- The lower shell of a robot's round camera head. It closes the head from below and carries a light ring.
- Datum: the head's axis, and the top of a foam ring on the neck, z = 0. The foam's diameters are 208 and 232 mm.
- The foam presses this part upward, so that the light ring closes against the shell above.
- Light ring: inner diameter 257, outer 265, its foot at z = 39.1. It is bonded on.
- Four posts of 12 mm diameter pass through on a 180 mm circle. They carry the head; this part only floats.
- Cables with plugs pass through a 120 mm way in the neck below.
- Indoors, wiped with damp cloths.
- Yearly need: 120.

It has to be a shallow bowl: flat below for the foam, round above for the light ring. At 120 a year that is a vacuum-formed part, 3 mm ABS over a simple mould, floor up.

The bowl is 39 mm deep. Its rim is 263 mm across outside and 257 inside, so the full wall stands under the light ring. From there the side leans in by about 3 degrees, then by 24, which frees it from the mould. A 5 mm corner leads into the floor, which stays flat to radius 118 and so supports the whole foam ring, whose edge is at 116.

The router cuts a 120 mm hole for the cables and four of 12.5 mm for the posts. The 0.25 mm of play round each post lets the foam lift the bowl while the posts keep it centred.

CAD program (FreeCAD, mm):

```python
"""Head base. Modelled as it is formed, floor up: z = 0 is the rim. In the head it is turned over, and the floor's face, here at z = 39, lies on the foam."""

import math
import FreeCAD as App
import Part
from FreeCAD import Vector

WALL = 3  # plastic skins
HEAD_BASE_H = 39
HEAD_BASE = [(131.5, 0, 0), (130.5, 18, 30), (121, HEAD_BASE_H, 5), (0, HEAD_BASE_H, 0)]  # from its rim to its floor
HEAD_POST_R = 90
HEAD_POST_HOLE = 12.5
HEAD_CABLE_D = 120


def polar(r, degrees):
    return r * math.cos(math.radians(degrees)), r * math.sin(math.radians(degrees))


def circle_of(r, count, start=0):
    return [polar(r, start + 360 * k / count) for k in range(count)]


def inset(points, by):
    """A polyline moved square to itself, to its left."""
    p = [Vector(x, 0, z) for x, z, *_ in points]
    lefts = [Vector(a.z - b.z, 0, b.x - a.x).normalize() for a, b in zip(p, p[1:])]
    return [q + (m + n) * (by / (1 + m.dot(n))) for q, m, n in zip(p, [lefts[0], *lefts], [*lefts, lefts[-1]])]


def rounded(points, radii):
    """A closed face through the points, each corner rounded to its radius."""
    arcs = []
    for k, corner in enumerate(points):
        radius = radii[k]
        if radius == 0:
            arcs.append((corner, None, corner))
            continue
        u = (points[k - 1] - corner).normalize()
        v = (points[(k + 1) % len(points)] - corner).normalize()
        half = (math.pi - u.getAngle(v)) / 2
        reach = radius * math.tan(half)
        middle = corner + (u + v).normalize() * (radius / math.cos(half) - radius)
        arcs.append((corner + u * reach, middle, corner + v * reach))
    edges = []
    for k, (start, middle, end) in enumerate(arcs):
        if middle is not None:
            edges.append(Part.Arc(start, middle, end).toShape())
        edges.append(Part.LineSegment(end, arcs[(k + 1) % len(arcs)][0]).toShape())
    return Part.Face(Part.Wire(edges))


def formed(profile, wall):
    """A round vacuum-formed skin inside a profile of (radius, height, corner), trimmed at its rim."""
    outer = [Vector(x, 0, z) for x, z, _ in profile]
    inner = inset(profile, wall)
    along = inner[1] - inner[0]
    inner[0] = inner[0] - along * (inner[0].z / along.z)  # on the rim, z = 0
    outer_radii = [radius for *_, radius in profile]
    inner_radii = [max(radius - wall, 0) for radius in outer_radii]
    section = rounded(outer + inner[::-1], outer_radii + inner_radii[::-1])
    return section.revolve(Vector(0, 0, 0), Vector(0, 0, 1), 360)


HEAD_POSTS = circle_of(HEAD_POST_R, 4, 45)

base = formed(HEAD_BASE, WALL)
holes = [Part.makeCylinder(HEAD_CABLE_D / 2, HEAD_BASE_H + 1)]
for x, y in HEAD_POSTS:
    holes.append(Part.makeCylinder(HEAD_POST_HOLE / 2, HEAD_BASE_H + 1, Vector(x, y, 0)))
base = base.cut(holes).removeSplitter()

result = base
Part.show(result)
```
